When the robot bends its left elbow, the forearm's fork closes over the upper arm and would scuff the white cover's underside. Give that stretch a dark guard, roughly from 110 to 175 mm along the arm.

Datum: X along the arm from the shoulder's pitch axis, Y toward the arm's back, Z outward from the robot's middle. The elbow's axis is at X 195. The underside of the outer cover lies at Y -28 at X 70, -25 at X 130 and -24.5 at X 178. Its outer face is at Z 184, and a tight, rounded corner joins the two. The cover ends at a seam at Z 163, and must still come off by itself. From X 150 toward the elbow, a slot in which the forearm's spar swings cuts the cover's edge on the underside back to Z 167.4. The fork's inner face passes at Z 185.

There is rubbing and the odd knock, but no steady load. It sees dust and splashes. 2,000 a year.

A thin strip that follows the cover is enough. It is moulded in black PC-ABS, so scuffs show the same colour and nothing needs painting.

The strip is 1.1 mm thick, and its inner side copies the cover's skin with 0.05 mm left for adhesive. The fork sets that thickness: only 1 mm is free beside the cover's outer face. So the strip wraps the corner only to about Y -18.5, where the cover has already rounded off a little. A few tenths of a millimetre stay free there.

Its inner edge is at Z 169, 6 mm from the seam and 1.6 mm from the edge of the spar's slot, so it lies on the outer cover alone. Toward the elbow it ends square at X 178. Toward the shoulder its upper edge slopes away from X 112 and runs out on the underside.

The model, in CadQuery:

```python
"""Left arm guard."""

import math
import cadquery as cq

UPPER_ARM = 195
FILM = 0.05
DRAFT, SHUT_OFF = 1.5, 4  # degrees: on skins, and where steel shuts on steel
ARM_SEAM = 163
ARM_END = 30
ARM_ROWS = [(*row, ARM_SEAM) for row in [(0, -37, 37, 148, 187, (6, 5)), (30, -34, 35, 148.5, 187, (6, 5)), (70, -28, 31, 149, 184.5, (6.5, 5)), (130, -25, 30, 149, 184, (7, 5)), (178, -24.5, 32, 149, 184, (7, 5)), (UPPER_ARM + 30, -24.5, 32, 149, 184, (7, 5))]]
ARM_GUARD = (112, 176, -19.5, 169)
ARM_GUARD_T = 1.1


def lean(run, angle):
    return abs(run) * math.tan(math.radians(angle))


def tapered(points, r, z0, z1, angle=DRAFT):
    """The belt round circles of radius r at the points at z0, with draft toward z1; it widens if the angle is negative."""
    levels = [(z0, r), (z1, r - lean(z1 - z0, angle))]
    wires = [cq.Workplane("XY", origin=(0, 0, z)).polyline(points).close().offset2D(radius).val() for z, radius in levels]
    return cq.Workplane(obj=cq.Solid.makeLoft(wires, True))


def section(x, y0, y1, z0, z1, n, mid, slope):
    """The outline across X at x: y0 to y1 wide at height mid, z0 to z1 high. n: 2 an ellipse, 3 full, 6 nearly square; (above, below). Both halves lean in from mid by slope, the draft."""
    y, half, edges = (y0 + y1) / 2, (y1 - y0) / 2, []
    for high, power in zip((z1 - mid, z0 - mid), n):
        drawn_in = min(slope * abs(high), 0.6 * half)
        turns = [k * math.pi / 400 for k in range(401)]
        rise = [abs(math.sin(t)) ** (2 / power) if 0 < k < 400 else 0 for k, t in enumerate(turns)]
        fine = [cq.Vector(x, y + (half - drawn_in * r) * math.copysign(abs(math.cos(t)) ** (2 / power), math.cos(t)), mid + high * r) for t, r in zip(turns, rise)]
        run = [0]
        for a, b in zip(fine, fine[1:]):
            run.append(run[-1] + (b - a).Length)
        spots = [(sum(r <= s for r in run) - 1, s) for s in (run[-1] * k / 14 for k in range(1, 14))]
        points = [fine[0], *(fine[i] + (fine[i + 1] - fine[i]) * ((s - run[i]) / (run[i + 1] - run[i])) for i, s in spots), fine[-1]]
        ways = [cq.Vector(0, -drawn_in, way * high).normalized() * (run[-1] / 14) for way in (1, -1)]
        edges.append(cq.Edge.makeSpline(points, tangents=ways, parameters=list(range(15)), scale=False))
    return cq.Wire.assembleEdges(edges)


def rounded(s, toward, depth):
    """Rows that close the end s over depth, on the way to the next row: a barrel about z."""
    out = []
    for f in (0.12, 0.2, 0.3, 0.4, 0.5, 0.6, 0.7, 0.8, 0.87, 0.93, 0.97, 0.99, 1):
        run = depth * (1 - math.sqrt(1 - f * f))
        x, y0, y1, z0, z1 = (a + (b - a) * run / (toward[0] - s[0]) for a, b in zip(s[:5], toward))
        (n, mid), y = s[5:], (y0 + y1) / 2
        fz = 1 - (1 - f) ** 4 * 1.1
        out.append((x, y + (y0 - y) * f, y + (y1 - y) * f, mid + (z0 - mid) * fz, mid + (z1 - mid) * fz, n, mid))
    return out


def even(rows):
    """Rows at even steps, on curves that pass through the given ones and never overshoot them."""
    flat = [(*r[:5], *r[5], r[6]) for r in rows]
    steps = [math.hypot(b[0] - a[0], max(abs(v - u) for u, v in zip(a[1:5], b[1:5]))) for a, b in zip(flat, flat[1:])]
    rates = [[(v - u) / h for u, v in zip(a, b)] for a, b, h in zip(flat, flat[1:], steps)]
    slopes = [rates[0], *([2 * p * q / (p + q) if p * q > 0 else 0 for p, q in zip(a, b)] for a, b in zip(rates, rates[1:])), rates[-1]]
    out, count = [], min(max(round(sum(steps) / 10), 20), 40)
    for i in range(count):
        s, k = i * sum(steps) / (count - 1), 0
        while k < len(steps) - 1 and s > steps[k]:
            s, k = s - steps[k], k + 1
        t, h = s / steps[k], steps[k]
        r = [(1 + 2 * t) * (1 - t) ** 2 * a + t * (1 - t) ** 2 * h * p + t * t * (3 - 2 * t) * b + t * t * (t - 1) * h * q for a, b, p, q in zip(flat[k], flat[k + 1], slopes[k], slopes[k + 1])]
        out.append((*r[:5], (r[5], r[6]), r[7]))
    return out


def flowing(rows, wall, end, draft=DRAFT):
    """A smooth solid along X through rows (x, y0, y1, z0, z1, n, mid), moved in by wall and closed over the depth end."""

    def slope(k, i):
        a, b = rows[max(k - 1, 0)], rows[min(k + 1, len(rows) - 1)]
        return (b[i] - a[i]) / (b[0] - a[0])

    def moved_on(row, toward, by):
        run = by / (toward[0] - row[0])
        return (*(a + (b - a) * run for a, b in zip(row[:5], toward)), *row[5:])

    walled = [(r[0], *(r[i] + wall * math.hypot(1, slope(k, i)) * (1 if i % 2 else -1) for i in range(1, 5)), *r[5:]) for k, r in enumerate(rows)]
    first = moved_on(walled[0], walled[1], -1)
    last = moved_on(walled[-1], walled[-2], -wall)
    closing = rounded(last, walled[-2], -max(end - wall, 1))
    spread = even([first, *walled[1:-1], *closing[::-1]])
    near = [(spread[max(k - 1, 0)], spread[min(k + 1, len(spread) - 1)]) for k in range(len(spread))]
    steep = [min(math.hypot(1, max(abs(b[1] - a[1]), abs(b[2] - a[2])) / (b[0] - a[0])), 4) for a, b in near]
    return cq.Workplane(obj=cq.Solid.makeLoft([section(*r, lean(s, draft)) for r, s in zip(spread, steep)]))


def arm_skin(wall):
    return flowing(ARM_ROWS, wall, ARM_END)


def make_left_arm_guard():
    """It lies on the underside of the upper arm, where the forearm folds against it."""
    x0, x1, edge, inner = ARM_GUARD
    outline = tapered([(x0 - 14, edge - 20), (x1, edge - 20), (x1, edge - 2), (x0, edge - 2), (x0 - 14, edge - 8)], 2, inner, inner + 20, -SHUT_OFF)
    return outline.intersect(arm_skin(-FILM - ARM_GUARD_T)).cut(arm_skin(-FILM))


result = make_left_arm_guard()
```
